- Balances part of an orbiting tray; it turns with an upright spindle at up to 2,500 rpm.
- Required unbalance: 5,550 g mm, directly opposite the spindle's throw.
- The spindle is 15 mm across, with a flat on the throw's side, 6.5 mm from the axis.
- Clamped between a pulley below and the spindle's 24 mm flange above, which stand 10 mm apart.
- Must keep its angle to the throw while the spindle is being assembled and in use.
- Room: a motor pulley's hub comes within 56 mm of the axis when the belt is slackened; a tray part passes 2 mm above the flange's underside.
- Dry, inside a housing that may see splashes.
- One per machine, 600 a year.

The 10 mm gap sets the thickness, so only the outline is free. A half disc puts its mass far out on one side, and a plain outline can be laser-cut from S235 plate.

With a 16.5 mm radius eye round the spindle, the unbalance is 2/3 × (R³ − 16.5³) × 10 mm × 0.00785 g/mm³. At R = 48 mm that gives 5,550 g mm and stays 8 mm clear of the motor pulley's hub.

The bore has 0.15 mm of play a side to slide over the shank. A radial M5 hole runs through the eye on the light side, where its set screw meets the spindle's flat and fixes the angle. The eye leaves almost 9 mm of metal for that thread. At full speed the weight pulls with 380 N. This presses the screw's tip harder onto the flat, so the screw is loaded in compression and can't be drawn off it. The outline's corners are rounded by 3 mm, and the piece is zinc-plated against splashes.

The part in build123d (millimetres):

```python
"""Counterweight."""

from build123d import *

UP = (Align.CENTER, Align.CENTER, Align.MIN)
MAIN = (15, 35, 11)
UPPER_R = 48
WEIGHT_T = 10
WEIGHT_EYE = 16.5
WEIGHT_PLAY = 0.15
SHANK_FLAT = 6.5


def flatted(d, flat):
    with BuildSketch() as section:
        Circle(d / 2)
        with Locations((-flat - d / 2, 0)):
            Rectangle(d, d, mode=Mode.SUBTRACT)
    return section.sketch


def weight_outline(r, keyed=False):
    """A half disc toward -x, with an eye for the spindle."""
    with BuildSketch() as outline:
        Circle(r)
        split(bisect_by=Plane.YZ, keep=Keep.BOTTOM)
        Circle(WEIGHT_EYE)
        fillet(outline.vertices().filter_by_position(Axis.X, 0, 0), 3)
        if keyed:
            add(flatted(MAIN[0] + 2 * WEIGHT_PLAY, SHANK_FLAT + WEIGHT_PLAY), mode=Mode.SUBTRACT)
        else:
            Circle(MAIN[0] / 2 + WEIGHT_PLAY, mode=Mode.SUBTRACT)
    return outline.sketch


with BuildPart() as weight:
    extrude(weight_outline(UPPER_R), WEIGHT_T, (0, 0, 1))
    with Locations((0, 0, WEIGHT_T / 2)):
        Cylinder(2.5, WEIGHT_EYE, rotation=(0, 90, 0), align=UP, mode=Mode.SUBTRACT)

result = weight.part
```
